A vacuum gauge's sensing tube moves only a few millimetres. This swinging part must turn that into 270° at the pointer's pinion.

- **Axle:** 3.48 mm seat, 1 mm long, against a 5 mm shoulder.
- **Pinion:** 18 teeth, module 0.3, 20°, 32.45 mm from the axle. It must turn eleven times as far as this part.
- **Link:** held by an M2 shoulder screw (shoulder 3.45 mm, 3.5 mm of thread) and a 1.6 mm nut. In the middle of the swing the screw lies 138° clockwise from the line to the pinion, seen from the dial.
- **Calibration:** tubes move 3.9 to 5.5 mm at full vacuum, 4.7 mm as a rule. The inspector must be able to match the part to each tube.
- **Load:** up to 0.4 N from the link.
- **Environment:** dry, unoiled, -60 to +60 °C.
- **Output:** 10,000 a year.

Eleven times 18 gives 198 teeth to the full circle. The pitch radii add up to 32.4 mm, so the given distance leaves 0.05 mm of play. The pointer's 270° becomes a swing of 270 / 11 = 24.5°, or 0.428 rad.

Only part of the circle is needed. Twenty tooth gaps span 36.4°, which leaves about three teeth spare at each end of the swing.

On the other side is the tail. A tube that moves 4.7 mm needs a lever of 4.7 / 0.428 = 11 mm; 3.9 and 5.5 mm need 9.1 and 12.8 mm. So the screw sits in a slot 6 mm long and 2.1 mm wide, and its centre slides from 9 to 13 mm. The tail is 7.6 mm wide, so 2.75 mm remains on each side of the slot under shoulder and nut.

The part is blanked from 1 mm brass C260. The bore is reamed to 3.5 mm, and the teeth are hobbed, since module 0.3 asks for truer flanks than a blanked edge has. An 8 mm hole lies between bore and teeth.

The model, in CadQuery:

```python
"""Sector."""

from math import acos, cos, degrees, pi, radians, sin, tan
import cadquery as cq


def polar(r, angle):
    return r * cos(radians(angle)), r * sin(radians(angle))


MODULE = 0.3
SECTOR_TEETH = 198
BACKLASH = 0.04
SECTOR_T = 1
TEETH_ANGLE = 138
TEETH_SPAN = 36
TAIL = 11
EYE_D = 3.5
SPAN_SLOT = 6
SECTOR_R = MODULE * (SECTOR_TEETH / 2 + 1)
CORNERS = [(TAIL + 5, -3.8, 2.5), (TAIL + 5, 3.8, 2.5), (2, 3.8, 2), polar(SECTOR_R, TEETH_ANGLE - TEETH_SPAN / 2 - 0.5),
           (*polar(SECTOR_R / cos(radians(TEETH_SPAN / 2)), TEETH_ANGLE), SECTOR_R),
           polar(SECTOR_R, TEETH_ANGLE + TEETH_SPAN / 2 + 0.5), (-3, -3.8, 4)]


def profile(corners):
    """A closed sketch through corners (x, y) or (x, y, radius)."""
    points = [c[:2] for c in corners]
    sketch = cq.Sketch().polygon(points + points[:1])
    for c in corners:
        if len(c) == 3:
            x, y, r = c
            sketch = sketch.reset().vertices(cq.NearestToPointSelector((x, y, 0))).fillet(r)
    return sketch.reset()


def tooth_gap(teeth):
    """The gap between two 20 degree involute teeth, on the x axis."""
    pitch = MODULE * teeth / 2

    def flank(r):
        roll = acos(min(1, pitch * cos(radians(20)) / r))
        return polar(r, degrees((pi * MODULE + BACKLASH) / 4 / pitch + tan(roll) - roll - tan(radians(20))) + 20)

    upper = [flank(pitch + MODULE * n) for n in (-1.25, 0, 1.25)]
    lower = [(x, -y) for x, y in upper]
    return (
        cq.Workplane("XY")
        .moveTo(*lower[0])
        .threePointArc(lower[1], lower[2])
        .lineTo(*upper[2])
        .threePointArc(upper[1], upper[0])
        .close()
        .extrude(SECTOR_T)
    )


# the slot sets the span
slot = (
    cq.Workplane("XY")
    .center(TAIL, 0)
    .rect(SPAN_SLOT, 2.1)
    .extrude(SECTOR_T)
    .edges("|Z")
    .fillet(1)
)

sector = (
    cq.Workplane("XY")
    .placeSketch(profile(CORNERS))
    .extrude(SECTOR_T)
    .moveTo(0, 0)
    .circle(EYE_D / 2)
    .moveTo(*polar(19, TEETH_ANGLE))
    .circle(8 / 2)
    .cutThruAll()
    .cut(slot)
)

pitch = 360 / SECTOR_TEETH
gaps = round(TEETH_SPAN / pitch)
gap = tooth_gap(SECTOR_TEETH)
for i in range(gaps):
    angle = TEETH_ANGLE + (i - (gaps - 1) / 2) * pitch
    sector = sector.cut(gap.rotate((0, 0, 0), (0, 0, 1), angle))

result = sector
```
